A folding bellows shields the linear guide on the front of a crossbeam. This plate fixes the bellows' moving end to the carriage.

Datum: the guide's centre line and the beam's face. Positive is toward the side where the carriage's shoe reaches out under the cover.

- The shoe's end face has two M6 threads at ±28 mm, 69.5 mm from the beam's face.
- The bellows is a U, 156 mm wide over the outside, with its top 82 mm from the beam's face and folds 22 mm deep in 1.5 mm cloth. It ends in a straight cuff, 12 mm long, whose 6 mm hem is stuck on with hook-and-loop tape.
- Guide and seat pass through: 60 mm wide at the face, 40.5 mm high.
- The beam's cover is 85 mm from the face and ends at +70 mm. Its posts begin at -103 mm.
- Only the bellows' pull acts on it. 80 a year.

Centred on the guide, a 156 mm bellows would reach +78 mm and stick out past the cover's edge at +70. The whole U is therefore shifted 19 mm the other way. It then runs from -97 to +59 mm, between posts and edge.

The plate is a U of the bellows' own outline, 23.5 mm wide all round: the 22 mm fold plus its 1.5 mm cloth. That gives the end hem full backing and leaves the inside open. The opening clears the seat by 5.5 mm at its nearer edge and the guide's top by 18 mm. The legs stop 4 mm short of the beam, and 3 mm remain under the cover. Only the guide's seat is milled, and the welded face beside it may stand 2 to 3 mm out of line over the beam's 4 m: legs that ended 1 mm from it would scrape it, while these keep at least 1 mm. The bellows must be ordered with its own legs ending 4 mm from the beam too, so that the hem stays fully backed. The cover's posts stand on that welded face too: where it lies 2 to 3 mm low, only 0 to 1 mm remains under the cover, and the posts there must be packed up with washers until the 3 mm are back.

It is laser-cut from 10 mm S235. The two 6.6 mm screw holes are drilled in the upper bar, close to its middle. The screws' heads stand 6 mm high inside the bellows' cuff, 1.5 mm clear of its hem.

CAD program (OpenSCAD, mm):

```openscad
// Bellows plate.

$fn = 96;
eps = 0.01;

CLEAR_6 = 6.6;  // ISO 273
WELD_STOCK = 2.5;  // both milled off the guide's seat, a bar 20 thick, once it is welded on
SHOULDER = 3;
Y_GUIDE_TOP = 45;
Y_SHOE_PLATE = 20;
Y_BELLOWS = [156, 82];
Y_BELLOWS_FOLD = 22;
Y_BELLOWS_SHIFT = 19;
Y_BELLOWS_PLAY = 4;  // from the beam's welded face, which may stand 3 out of line
Y_STRIKER_T = 10;
Y_STRIKER_SCREW_Y = 28;
Y_SEAT_T = 20 - WELD_STOCK - SHOULDER;
CLOTH_T = 1.5;
CORNER_R = 2;

// Across the guide, and above the crossbeam's face.
module y_shoe_end_holes() {
    for (x = [-Y_STRIKER_SCREW_Y, Y_STRIKER_SCREW_Y])
        translate([x, Y_SEAT_T + Y_GUIDE_TOP + Y_SHOE_PLATE / 2])
            circle(d = CLEAR_6);
}

// On a shoe's end, astride the guide; the bellows is stuck to it.
module bellows_plate(shift) {
    linear_extrude(Y_STRIKER_T)
        difference() {
            translate([shift, 0])
                difference() {
                    offset(r = CORNER_R) offset(delta = -CORNER_R)
                        translate([-Y_BELLOWS[0] / 2, Y_BELLOWS_PLAY])
                            square([Y_BELLOWS[0], Y_BELLOWS[1] - Y_BELLOWS_PLAY]);
                    y_bellows_section(Y_BELLOWS_FOLD + CLOTH_T);
                }
            y_shoe_end_holes();
        }
}

// What lies inside the bellows' outline over the guide; the crossbeam's face lies on y = 0.
module y_bellows_section(inset) {
    width = Y_BELLOWS[0] - 2 * inset;
    translate([-width / 2, Y_BELLOWS_PLAY - eps])
        square([width, Y_BELLOWS[1] - inset - Y_BELLOWS_PLAY + eps]);
}

bellows_plate(-Y_BELLOWS_SHIFT);
```
